A skimmer's level is set by turning an upright plastic pipe, 50 mm across with a 3.7 mm wall, and this screw must hold the setting. It runs in an M6 thread, radial to the pipe, through a 10 mm thick plastic bracket. The bracket's bore is 50.4 mm and its outer face lies 37.5 mm from the pipe's axis. Wet fingers tighten it to about 0.3 N·m; when salt has crusted it, a screwdriver must be able to free it. It lives in salt spray with traces of ozone and is loosened every few days. Yearly need: 300.

Salt spray rules out plain steel and pits common stainless, so the screw is turned from titanium grade 2. Its knurled head, 20 mm across and 4 mm thick, suits wet fingers, and a slot 1.5 mm wide takes a screwdriver.

The shank is 16 mm long. The bracket's wall is 12.3 mm, so with the tip on the pipe some 3.5 mm stays free under the head. The screw can therefore never bottom on the bracket before it clamps.

At 0.3 N·m it presses with about 250 N (0.3 / (0.2 x 0.006)). The 4.6 mm relief under the head carries only the torque, at 16 MPa of shear. The pipe is pushed against the far side of its bore and held by friction on both sides. The tip is chamfered by 0.7 mm.

The part in FreeCAD (millimetres):

```python
"""Locking screw."""

import FreeCAD as App
import Part
from FreeCAD import Vector

BREAK = 0.5
M6 = 6
KNOB_D, KNOB_H, SLOT_W, LOCK_L, LOCK_TIP, LOCK_RELIEF = 20, 4, 1.5, 16, 0.7, 2

profile = Part.makePolygon([
    # knurled rim
    Vector(0, 0, KNOB_H),
    Vector(0, KNOB_D / 2 - BREAK, KNOB_H),
    Vector(0, KNOB_D / 2, KNOB_H - BREAK),
    Vector(0, KNOB_D / 2, BREAK),
    Vector(0, KNOB_D / 2 - BREAK, 0),
    # relief under the knob, then the shank with its chamfered tip
    Vector(0, M6 / 2 - LOCK_TIP, 0),
    Vector(0, M6 / 2 - LOCK_TIP, -LOCK_RELIEF),
    Vector(0, M6 / 2, -LOCK_RELIEF),
    Vector(0, M6 / 2, -LOCK_L + LOCK_TIP),
    Vector(0, M6 / 2 - LOCK_TIP, -LOCK_L),
    Vector(0, 0, -LOCK_L),
    Vector(0, 0, KNOB_H),
])
screw = Part.Face(profile).revolve(Vector(0, 0, 0), Vector(0, 0, 1), 360)

# screwdriver slot, right across the knob
slot = Part.makeBox(SLOT_W, 2 * KNOB_D, SLOT_W,
                    Vector(-SLOT_W / 2, -KNOB_D, KNOB_H - SLOT_W))
result = screw.cut(slot)

Part.show(result)
```
